Two dials on a rolling mill need fixed marks to be read against. One part should serve both.

Zero is the axis of the central stem, at the top face of its pinion. The dials are 62 mm across, centred 78 mm left and right; their faces move between 0 and 5 mm high as the gap is set. The gears beneath them, 106 mm across, rise to 4 mm. The stem is 25 mm in diameter at this level and turns; it is already in place when this part is fitted from the rear.

Two posts, 7 mm across, stand 23 mm either side and 22.5 mm behind the stem, with tops 6.5 mm high. M4 countersunk screws go down through them. The only load is a careless hand. 1,500 a year.

Because the stem is already standing, the plate is a U, open to the front, that slides on from behind. Its 32 mm notch leaves 3.5 mm on each side of the stem.

The arms end 46 mm from the axis, 1 mm short of each dial's rim, so they never cover a tick. Resting on the posts, the plate clears the raised gears by 2.5 mm. The index lines lie above the dials, so the user should look straight down.

It is laser-cut from 4 mm S235 and blackened. That thickness takes a 9 mm countersink with metal left under the screw head, and the 4.5 mm holes are still wider than the plate is thick, which suits the laser. Corners are rounded by 1 mm for the hand.

A 20 mm line, 0.3 mm wide and deep, is engraved on each arm, on the line through the dials' centres.

The model, in CadQuery:

```python
"""Pointer plate. z = 0 is its underside, on the posts, 6.5 mm above the pinion's top face; +Y is to the rear."""

import cadquery as cq

TICK_W = 0.3
TICK_DEPTH = 0.3
POINTER_T = 4
POINTER_HALF = [(46, 32), (46, -8), (32, -8), (16, 6), (16, 20)]
INDEX_L = 20
POSTS = [(-23, 22.5), (23, 22.5)]
POST_HOLE = 4.5
POST_SINK = 9


def index_centres():
    tip = POINTER_HALF[0][0] - 1
    return [(side * (tip - INDEX_L / 2), 0) for side in (-1, 1)]


plate = (
    cq.Workplane("XY")
    .polyline([(-x, y) for x, y in POINTER_HALF] + POINTER_HALF[::-1])
    .close()
    .extrude(POINTER_T)
    .edges("|Z")
    .fillet(1)
)

plate = (
    plate.faces(">Z")
    .workplane(origin=(0, 0, POINTER_T))
    .pushPoints(POSTS)
    .cskHole(POST_HOLE, POST_SINK, 90)
)

plate = (
    plate.faces(">Z")
    .workplane(origin=(0, 0, POINTER_T))
    .pushPoints(index_centres())
    .rect(INDEX_L, TICK_W)
    .cutBlind(-TICK_DEPTH)
)

result = plate
```
